On a robot's charging contact, this piece leads 10 A at 48 V from a brass strip on the front of a plastic block to a ring terminal behind it, and takes the pull of the M4 screw that holds all three together. With the block's back face as datum, the strip's back lies 8 mm in front, a 7.3 mm hole leads through the plastic to it, a 3 mm metal plate with a 17 mm wide slot lies directly behind, and the terminal must sit 3 mm behind that plate, with 4 mm of clearance from live metal to the slot's edges. The joint must stay tight for years in warmth and vibration although plastic creeps; 400 are needed a year.

If the screw squeezed the plastic, the joint would loosen as the plastic crept, and a loose joint heats. So the screw's whole pull goes through metal: strip, sleeve, terminal, nut.

Free-cutting brass C360 conducts well, matches the strip and turns quickly from bar. A 7 mm neck with a 4.2 mm bore has 25 mm² of section, so 10 A is no burden. With about 2 kN of screw pull, its chamfered end face sees some 114 MPa.

The sleeve is 14 mm long, from the strip's back to 6 mm behind the block. Behind the block it widens to 9 mm, which gives the terminal a broader seat and uses exactly the slot's room: (17 − 9) / 2 = 4 mm. That holds only while the sleeve is centred. In its 7.3 mm hole the neck can sit 0.15 mm to one side, which leaves 3.85 mm and misses the 4 mm asked for. So the wide end must come down to 8.5 mm, which still catches behind the hole: (17 − 8.5) / 2 − 0.15 = 4.1 mm.

That shoulder starts 0.1 mm behind the plastic. It keeps the sleeve from slipping out forwards, yet doesn't clamp the block as long as that gap stays open. With a general ±0.1 mm on both the neck's 8.1 mm and the plastic's 8 mm it could close, and the plastic would take part of the pull. So the drawings must lay the same 0.2 mm to one side, +0.2/0 on the neck and 0/−0.2 on the plastic under the strip, which keeps the gap between 0.1 and 0.5 mm.

CAD program (FreeCAD, mm):

```python
"""Terminal sleeve. Carries the current and the screw's force from the strip to its terminal, past the plastic"""

import FreeCAD as App
import Part
from FreeCAD import Vector

LEAD_IN = 0.5
STRIP_SUNK = 2
BLOCK = (132, 60, 10)
TERMINAL_SLEEVE, TERMINAL_FLANGE, TERMINAL_Z = 7, 9, -6


def stepped(start, *steps, bore=False, edge=LEAD_IN):
    """A stepped shaft or bore from (diameter, end z) pairs, its outside corners chamfered."""
    way = -1 if bore else 1
    sizes = [None, *(d for d, _ in steps), None]
    points, z = [], start
    for k, (d, end) in enumerate(steps):
        low, high = (other is None or way * (d - other) > 2 * edge for other in (sizes[k], sizes[k + 2]))
        points += [(d / 2 - way * edge, z), (d / 2, z + edge)] if low else [(d / 2, z)]
        ramp = edge if abs((sizes[k + 2] or 0) - d) < 0.1 else 0  # leads onto a press seat
        points += [(d / 2, end - edge), (d / 2 - way * edge, end)] if high else [(d / 2, end - ramp)]
        z = end
    return points


TERMINAL_SECTION = (stepped(TERMINAL_Z, (TERMINAL_FLANGE, -0.1), (TERMINAL_SLEEVE, BLOCK[2] - STRIP_SUNK), edge=0.2),
                    stepped(TERMINAL_Z, (4.2, BLOCK[2] - STRIP_SUNK), bore=True, edge=0.2))


def turned(outside, inside):
    """Half section of a turned piece."""
    points = [Vector(x, 0, z) for x, z in [*outside, *reversed(inside)]]
    return Part.Face(Part.makePolygon(points + points[:1]))


section = TERMINAL_SECTION

result = turned(*section).revolve(Vector(0, 0, 0), Vector(0, 0, 1), 360)
Part.show(result)
```
